This is one half of the skin round a robot finger's first link; the other half meets it on the finger's centre plane. From the knuckle's centre, with x to the fingertip, the steel frame's side face lies 7.85 mm from that plane, 7 mm high, with holes of 2 mm diameter and at least 1.7 mm depth at x = 16 and 33.5 mm; a 12 mm motor lies on the centre line from x = 13 to 37.5 mm, and the next link, with round cheeks 13.6 mm across, folds by 100° about a joint at x = 47 mm. A soft back hood over that joint's gears, 7.2 mm wide, is glued to the other half; its foot lies against a seat in both halves, 8.05 mm behind the joint's axis, from x = 42.4 mm. Gear covers at the knuckle reach 12.9 mm from its centre, wires enter on the back at x = 3.6 mm, and the neighbouring finger leaves 10.25 mm beside the centre plane. Both halves together take a hook load of 74 N, which presses from the palm side at x = 22 mm; 1,200 a year.

Little room is left between the frame and the next finger, so the skin reaches 9.5 mm from the centre plane and its wall is 0.9 mm. PA12, laser-sintered and painted, allows that wall with posts and pegs inside and needs no mould.

Two pegs of 1.8 mm locate the half in the frame's holes. Of the four pegs in the pair, the two at x = 16 mm lie nearer the hook load and take 74 × 11.5 / 17.5 = 49 N, or 24 N each: 9.6 N/mm² in shear. Acting half way along a peg's 1.3 mm, that force bends its root with 28 N/mm², where sintered PA12 bears about 45. One 1.6 mm tapping screw at x = 22.5 mm, on the palm side of the motor, draws the halves together; its head is sunk in this one.

The knuckle end is cut to a sphere of 13.2 mm radius, so it clears the gear covers at any angle. A thin hood reaches back from it over the wires. At the far end a sloping face and a round recess let the next link fold.

The part in CadQuery (millimetres):

```python
"""Finger first cover inner."""

import math
import cadquery as cq

FAR = 60
FIRST_LENGTH = 47
FIRST_ROWS = [(9.5, -8.8, 8.8, -9.8, 10.3, 3, 3.4), (12.5, -8.8, 8.8, -9.9, 10.5, 3, 3.4), (20, -9.5, 9.5, -10.3, 10.6, 2.8, 3.4),
              (28, -9.5, 9.5, -10.3, 10.4, 2.8, 3.6), (40, -9.2, 9.2, -10.1, 9.3, 3, 4), (47, -9.1, 9.1, -9.3, 8.6, 3, 4)]
FINGER_WALL = 0.9
SEAM = 0.3
DISC_R = 6.8
HOOD_OUT, HOOD_HALF, HOOD_FOOT = 8.05, 3.6, (-4.6, -2.6)
MITRE, HOOD_BACK = 40, -97  # where a link's cover starts round its joint, on the palm side and on the back
ARCH = [(6.3, 4.6), (6.95, 4.6), (10.15, 5.6), (10.15, 6.5), (9.25, 9), (6.3, 9)]
KNUCKLE_HOOD, HOOD_NECK = (2.2, 8.6, 7.4, -10.9, -12.5), [(8, -12), (8.6, -12), (12.5, -9.6), (9.6, -9.2), (8.6, -11), (8, -11)]
CLEARANCE = {1.2: 1.3, 1.6: 1.8, 2: 2.2, 2.2: 2.4, 2.5: 2.7, 3: 3.4}
MOTOR_D = 12
CHEEK_OUT = 7.85
RAIL_HALF = 3.5
MOTOR_FRONT = -9.5
PEG_D = 1.8
COVER_SCREW_SEAT = 1.8
PEGS = [(16, 0), (33.5, 0)]
SCREW_X, SCREW_Z = 22.5, 7.7  # the screw that joins the covers
SWING = 100
BELLY = 9.6  # height of the next link's palm side
CREASE = SWING + MITRE + 2  # the angle of the sloping face that the next link folds against


def block(x0, x1, y0, y1, z0, z1):
    return cq.Workplane("XY", origin=(x0, y0, z0)).box(x1 - x0, y1 - y0, z1 - z0, centered=False)


def polar(radius, angle):
    return radius * math.cos(math.radians(angle)), radius * math.sin(math.radians(angle))


def oval(x, y0, y1, z0, z1, above, below):
    y, z, halves = (y0 + y1) / 2, (z0 + z1) / 2, []
    for high, power in ((z1 - z, above), (z0 - z, below)):
        turns = [k * math.pi / 400 for k in range(401)]
        fine = [cq.Vector(x, y + (y1 - y) * math.copysign(abs(math.cos(t)) ** (2 / power), math.cos(t)),
                          z + high * round(math.sin(t), 9) ** (2 / power)) for t in turns]
        run = [0.0]
        for a, b in zip(fine, fine[1:]):
            run.append(run[-1] + (b - a).Length)
        points = [fine[0]]
        for k in range(1, 12):
            s = run[-1] * k / 12
            i = sum(r <= s for r in run) - 1
            points.append(fine[i] + (fine[i + 1] - fine[i]) * ((s - run[i]) / (run[i + 1] - run[i])))
        points.append(fine[-1])
        pull = math.copysign(run[-1] / 12, high)
        ends = [cq.Vector(0, 0, pull), cq.Vector(0, 0, -pull)]
        halves.append(cq.Edge.makeSpline(points, tangents=ends, parameters=[float(k) for k in range(13)], scale=False))
    return cq.Wire.assembleEdges(halves)


def even(rows, count):
    """Rows at even steps, on curves that pass through the given ones and never overshoot them."""
    steps = [math.hypot(b[0] - a[0], max(abs(v - u) for u, v in zip(a[1:5], b[1:5]))) for a, b in zip(rows, rows[1:])]
    rates = [[(v - u) / h for u, v in zip(a, b)] for a, b, h in zip(rows, rows[1:], steps)]
    slopes = [rates[0], *([2 * p * q / (p + q) if p * q > 0 else 0 for p, q in zip(a, b)] for a, b in zip(rates, rates[1:])), rates[-1]]
    for i in range(count):
        s, k = i * sum(steps) / (count - 1), 0
        while k < len(steps) - 1 and s > steps[k]:
            s, k = s - steps[k], k + 1
        t, h = s / steps[k], steps[k]
        yield [(1 + 2 * t) * (1 - t) ** 2 * a + t * (1 - t) ** 2 * h * p + t * t * (3 - 2 * t) * b + t * t * (t - 1) * h * q
               for a, b, p, q in zip(rows[k], rows[k + 1], slopes[k], slopes[k + 1])]


def skin(rows):
    return cq.Workplane(obj=cq.Solid.makeLoft([oval(*row) for row in even(rows, 2 * len(rows))]))


def within(rows, wall, start=-1.0, end=1.0):
    """The rows of the room inside a wall; start and end shift its first and last row."""
    inner = []
    for k, row in enumerate(rows):
        a, b = rows[max(k - 1, 0)], rows[min(k + 1, len(rows) - 1)]
        sizes = [row[i] + wall * math.hypot(1, (b[i] - a[i]) / (b[0] - a[0])) * (1 if i % 2 else -1) for i in range(1, 5)]
        inner.append((row[0] + start * (k == 0) + end * (k == len(rows) - 1), *sizes, *row[5:]))
    return inner


def joint_gap():
    """What the next link sweeps round the joint at the end of this one."""
    corner = polar(BELLY / math.sin(math.radians(CREASE - SWING)), CREASE)
    reach = polar(20, SWING)
    top = (corner[0] + reach[0], corner[1] + reach[1])
    side_view = cq.Workplane("XZ", origin=(FIRST_LENGTH, 0, 0))
    return (
        side_view.polyline([(0, 0), polar(20, HOOD_BACK - 8), (20, -20), (20, top[1]), top, corner]).close()
        .extrude(FAR, both=True)
        .union(side_view.circle(DISC_R + SEAM).extrude(FAR, both=True))
    )


def knuckle_hood():
    """It shields the wires where they enter the finger."""
    start, end, half, edge, crown = KNUCKLE_HOOD
    return (
        cq.Workplane("YZ", origin=(start, 0, 0))
        .moveTo(-half, edge)
        .threePointArc((0, crown), (half, edge))
        .lineTo(half, edge + FINGER_WALL)
        .threePointArc((0, crown + FINGER_WALL), (-half, edge + FINGER_WALL))
        .close()
        .extrude(end - start)
        .intersect(block(start, end, -half, half, -FAR, 0).edges("|Z").fillet(1.5))
        .union(cq.Workplane("XZ").polyline(HOOD_NECK).close().extrude(HOOD_HALF, both=True))
    )


def make_finger_first_cover_inner():
    screw = cq.Workplane("XZ", origin=(SCREW_X, 0, SCREW_Z))
    cheek = cq.Workplane("XZ", origin=(0, -CHEEK_OUT, 0))

    lug = (
        screw.moveTo(-2.4, 5).lineTo(-2.4, 0).threePointArc((0, -2.4), (2.4, 0)).lineTo(2.4, 5).close()
        .extrude(FAR, both=True)
    )
    slope = (
        block(DISC_R, FAR, -FAR, FAR, -2, FINGER_WALL)
        .rotate((0, 0, 0), (0, 1, 0), -CREASE)
        .translate((FIRST_LENGTH, 0, 0))
    )
    room = (
        skin(within(FIRST_ROWS, FINGER_WALL))
        .cut(lug)
        .cut(slope)
        .cut(cheek.pushPoints(PEGS).circle(3.6 / 2).extrude(5))
    )

    cover = (
        skin(FIRST_ROWS)
        .cut(room)
        .cut(joint_gap())
        .cut(block(0, FIRST_LENGTH, -CHEEK_OUT, CHEEK_OUT, -RAIL_HALF - 0.15, RAIL_HALF + 0.15))
        .cut(cq.Workplane("YZ").circle((MOTOR_D + 0.4) / 2).extrude(FIRST_LENGTH + MOTOR_FRONT + 0.2))
        .cut(cq.Workplane("XY").sphere(math.hypot(*ARCH[4]) + SEAM))
        .union(knuckle_hood())
    )

    # The seat of the back hood
    cover = cover.union(
        block(FIRST_LENGTH + HOOD_FOOT[0], FIRST_LENGTH + HOOD_FOOT[1], -HOOD_HALF, HOOD_HALF, -9.1, -HOOD_OUT)
    ).cut(
        block(FIRST_LENGTH + HOOD_FOOT[0] - 0.1, FIRST_LENGTH, -HOOD_HALF - 0.1, HOOD_HALF + 0.1, -HOOD_OUT, 0)
    )

    return (
        cover
        .union(cheek.pushPoints(PEGS).circle(PEG_D / 2).extrude(-1.3))
        .cut(screw.circle(CLEARANCE[1.6] / 2).extrude(FAR))
        .cut(cq.Workplane("XZ", origin=(SCREW_X, -COVER_SCREW_SEAT, SCREW_Z)).circle(3.4 / 2).extrude(FAR))
        .intersect(block(-FAR, FAR, -FAR, 0, -FAR, FAR))
    )


result = make_finger_first_cover_inner()
```
